This is the hinged side shield of a grill's heater. It should screen at least 110 mm ahead of its upright pivot and swing outward, to the left, by 57 degrees. It pivots on M5 screws between two flat ears 734 mm apart, with a 0.5 mm washer at each. An M5 stop pin stands on its top, 16 mm ahead of the pivot, and runs in a slot of the upper ear. Heights count from the lower ear: a fixed housing to the left has its top at 25 mm, and the open wing passes over it. The heater's carrier, from 17 to 54.5 mm left of the pivot, has its top at 21 mm, and the wing swings over it too. A tongue of that housing, from 23.5 to 25 mm high, must stop the wing at about 20 degrees when the heater is forward; its edge is then 28.5 mm left of the pivot. With the heater back, the tongue is cut away to 61 mm round the pivot. 300 a year.

A tall, light shield that is hot and often wiped is a sheet job: 1.5 mm stainless 304, laser-cut and folded. It is 733 mm high, which leaves 0.5 mm at each ear for the washer.

The main face reaches 123 mm ahead of the pivot, with its outer side 9 mm to the left of it. The front edge is folded outward by 16 mm, which stiffens it and gives the hand a blunt edge. Flanges at top and bottom carry the 5.2 mm pivot holes, and the top one also takes the stop pin's nut.

The lower edge has two steps. Beyond 58 mm from the pivot it is 29 mm up and clears the housing by 4. Nearer in it is only 22 mm up, low enough to meet the tongue and still 1 above the carrier. That toe, which reaches 58 mm from the pivot, touches at 58 sin 20° + 9 cos 20° = 28 mm, so at 20 degrees. With the heater back it swings about 2 mm inside the cut-away.

The part in CadQuery (millimetres):

```python
"""Left wing, about its pivot and pointing along -y. The lower ear's face is at z = 197."""

import cadquery as cq

SHEET = 1.5
STOUT = 2.0
HEATER_Z = (195, 931)
FLOOR_TOP = HEATER_Z[0] + STOUT
WING_L = 123
WING_OFFSET = 9
WING_LIP = 16
WING_PIN = 16
WING_RELIEF = 226
WING_TOE, WING_TOE_Z = 58, 219  # the toe's reach from the pivot, and the height of its lower edge, which meets the housing's tongue

CLINCH = {3: (4.2, 6.3, 1.5), 4: (5.4, 7.9, 2), 5: (6.4, 8.7, 2), 6: (8.7, 11, 4)}
WING_Z = (FLOOR_TOP + 0.5, HEATER_Z[1] - 0.5)


def wing(relief):
    """A right wing about its pivot, pointing along -y."""
    (bottom, top), x, heel = WING_Z, WING_OFFSET, 10
    inner, outer = SHEET, 2 * SHEET  # bend radii

    wall = (
        cq.Workplane("XY", origin=(0, 0, bottom + 2 * SHEET))
        .moveTo(x - SHEET, heel)
        .lineTo(x - SHEET, -WING_L + outer)
        .tangentArcPoint((outer, -outer))
        .lineTo(x + WING_LIP, -WING_L)
        .lineTo(x + WING_LIP, -WING_L + SHEET)
        .lineTo(x + inner, -WING_L + SHEET)
        .tangentArcPoint((-inner, inner))
        .lineTo(x, heel)
        .close()
        .extrude(top - bottom - 4 * SHEET)
    )
    upper_ear = (
        cq.Workplane("XZ", origin=(0, heel, 0))
        .moveTo(x, top - 20)
        .lineTo(x, top - outer)
        .tangentArcPoint((-outer, outer))
        .lineTo(-9, top)
        .lineTo(-9, top - SHEET)
        .lineTo(x - outer, top - SHEET)
        .tangentArcPoint((inner, -inner))
        .lineTo(x - SHEET, top - 20)
        .close()
        .extrude(heel + WING_L - 8)
    )
    taper = (
        cq.Workplane("XY", origin=(0, 0, top - SHEET))
        .polyline([(-9, -24), (-10, -24), (-10, -WING_L), (-2, -WING_L), (-2, 8 - WING_L)])
        .close()
        .extrude(SHEET)
    )
    lower_ear = (
        cq.Workplane("XZ", origin=(0, heel, 0))
        .moveTo(-9, bottom)
        .lineTo(x - outer, bottom)
        .tangentArcPoint((outer, outer))
        .lineTo(x, bottom + 20)
        .lineTo(x - SHEET, bottom + 20)
        .lineTo(x - SHEET, bottom + outer)
        .tangentArcPoint((-inner, -inner))
        .lineTo(-9, bottom + SHEET)
        .close()
        .extrude(2 * heel)
    )
    sheet = wall.union(upper_ear).cut(taper).union(lower_ear)

    # passes over the low housing
    sheet = sheet.cut(
        cq.Workplane("XY", origin=(0, -WING_L, bottom))
        .box(x + WING_LIP, WING_L - WING_TOE, relief - bottom, centered=False)
    )
    sheet = sheet.cut(
        cq.Workplane("XY", origin=(0, -WING_TOE, bottom))
        .box(x + WING_LIP, WING_TOE - heel, WING_TOE_Z - bottom, centered=False)
    )

    pivot = cq.Workplane("XY", origin=(0, 0, bottom)).circle(5.2 / 2).extrude(top - bottom)
    pin = (
        cq.Workplane("XY", origin=(0, -WING_PIN, top - SHEET))
        .circle(CLINCH[5][0] / 2)
        .extrude(SHEET)
    )
    return sheet.cut(pivot).cut(pin)


result = wing(WING_RELIEF).mirror("YZ")
```
